Each of the four feet of a 3.8 t wafer stage ends in one M30 levelling screw, and this part spreads the screw's load over a cleanroom floor and keeps its tip in place. Measured from the floor and the screw's axis, the flat tip, 30 mm across, stands at a height of 12 mm, the underside of the foot is at 20 mm, and the slab above ends 175 mm out, which nothing on the floor may pass. On an uneven floor two diagonal feet can carry everything, 3800 x 9.81 / 2 = 18.6 kN each; we need 48 a year.

On the bare screw tip, 18.6 kN would press on the floor with 26 MPa, about what concrete bears. A plate 256 mm square brings that down to 0.29 MPa.

It is 16 mm thick, which leaves 4 mm under the foot. Half the load acts 64 mm from the middle, so the middle section bends with 9.3 kN x 64 mm = 595 Nm. That gives about 59 MPa, a quarter of what S235 yields at.

A socket 30.5 mm across and 4 mm deep holds the tip at the required 12 mm, so the screw can't walk off the plate.

The outline is laser cut with 30 mm corner radii. Four 9 mm holes on a 150 mm square then screw the plate down while the socket and the 3 mm edge chamfer are milled, so no clamp stands in the cutter's way. Powder coat keeps rust off the cleanroom floor.

CAD program (build123d, mm):

```python
"""Floor pad."""

from build123d import *

REAR = (0, 1, 0)
UP = (0, 0, 1)
HANGING = (Align.CENTER, Align.CENTER, Align.MAX)
FLOOR_PAD, FLOOR_PAD_T, FLOOR_PAD_EDGE, FLOOR_SOCKET = 256, 16, 3, 4
LEVELLING_D = 30
METRIC = {3: (0.5, 3.4, 5.5, 6.5, 2.5), 4: (0.7, 4.5, 7, 8, 3), 5: (0.8, 5.5, 8.5, 10, 4), 6: (1, 6.6, 10, 11, 5),
          8: (1.25, 9, 13, 15, 6), 10: (1.5, 11, 16, 18, 8), 12: (1.75, 13.5, 18, 20, 10), 16: (2, 18, 24, 28, 14), 30: (3.5, 33, 45, 48, 22)}


def about(size, middle=0):
    return middle - size / 2, middle + size / 2


def facing(point, way, y_way=None):
    """A place whose z points along way."""
    y_way = y_way or (REAR if way[2] else UP)
    return Plane(point, x_dir=Vector(y_way).cross(Vector(way)), z_dir=way).location


def grid(xs, ys, zs, way, y_way=None):
    return [facing((x, y, z), way, y_way) for x in xs for y in ys for z in zs]


def on(frames, places):
    """Each of the places in each of the frames."""
    frames, places = ([v] if isinstance(v, Location) else v for v in (frames, places))
    return [frame * place for frame in frames for place in places]


def bore(places, d, depth):
    with Locations(*places):
        Cylinder(d / 2, depth, align=HANGING, mode=Mode.SUBTRACT)


FOOT_HOLES = grid(about(150), about(150), [0], UP)

with BuildPart() as part:
    with BuildSketch():
        RectangleRounded(FLOOR_PAD, FLOOR_PAD, 30)
    extrude(amount=FLOOR_PAD_T)
    chamfer(part.edges().group_by(Axis.Z)[-1], FLOOR_PAD_EDGE)
    bore([Pos(0, 0, FLOOR_PAD_T)], LEVELLING_D + 0.5, FLOOR_SOCKET)  # takes the levelling screw
    bore(on(Pos(0, 0, FLOOR_PAD_T), FOOT_HOLES), METRIC[8][1], FLOOR_PAD_T)  # it is screwed down by these for milling

result = part.part
```
